Inside each arm of a waiter robot, a hidden member carries the tray. The arm's shell bears no load. Datum: the member's upper end at the shoulder; x forward, in mm.
- Upper end: joined under a flat steel flange.
- The forearm runs level, its axis 186 below the datum, and ends near x = 300 inside a palm 34 thick.
- The tray stands on two M5 posts, on top of the forearm at x = 245 and 289. Their threads sit in a 15 wide, 5 thick bar inside the member.
- An M4 tray screw passes down through the forearm at x = 143, in a sleeve of 6.5.
- Up to two 3.5 cables run inside, from palm to shoulder, past that sleeve.
- Worst load: 200 N down on the tray's front edge, at x = 427, all on one arm.
- 400 a year.

The member has to be hollow for the cables, flat on top for the posts and thin enough for the palm. Square steel tube of 20 × 20 × 2 mm meets all three, with 7 mm of palm above and below on average.

At the shoulder the load makes 200 × 427 = 85 N m. With a section modulus of 756 mm³, rounded corners counted, that is 113 MPa, under half of S235's yield. At the sleeve's hole the moment has fallen to 57 N m, and the weakened section sees about 104 MPa.

One bend of 60 mm radius makes the elbow. That saves a mitre weld at a highly loaded place, and cables pull round it easily. The post holes, 5.5 mm, go through the top wall only. The sleeve's hole goes through both walls. The tube ends at x = 300, which leaves 11 mm beyond the front post.

The model, in build123d:

```python
"""Arm tube. Starts at the shoulder."""

from build123d import *

SHOULDER_X = 7
FOREARM_Z = 832
FOREARM_SCREW_X = 150
SLEEVE_D = 6.5
POST_X = (252, 296)
TUBE_END = 307
TUBE = 20
TUBE_WALL = 2
TUBE_R = 2
ELBOW_R = 60
CAP_Z = 1018
CLEAR = {3: 3.4, 4: 4.5, 5: 5.5, 6: 6.6, 8: 9}  # clearance holes


def tube_section(wall=TUBE_WALL):
    with BuildSketch(Plane.XY) as sketch:
        RectangleRounded(TUBE, TUBE, TUBE_R)
        Rectangle(TUBE - 2 * wall, TUBE - 2 * wall, mode=Mode.SUBTRACT)
    return sketch.sketch


ARM_DROP, ARM_REACH = CAP_Z - FOREARM_Z, TUBE_END - SHOULDER_X

with BuildPart() as part:
    with BuildLine(Plane.XZ) as centre:
        FilletPolyline((0, 0), (0, -ARM_DROP), (ARM_REACH, -ARM_DROP), radius=ELBOW_R)
    sweep(tube_section(), centre.wire())
    with Locations(*[(x - SHOULDER_X, 0, TUBE / 2 - ARM_DROP) for x in POST_X]):
        Cylinder(CLEAR[5] / 2, 3 * TUBE_WALL, mode=Mode.SUBTRACT)
    with Locations((FOREARM_SCREW_X - SHOULDER_X, 0, -ARM_DROP)):  # for the sleeve that keeps the cables off the tray screw
        Cylinder(SLEEVE_D / 2, 2 * TUBE, mode=Mode.SUBTRACT)

result = part.part
```
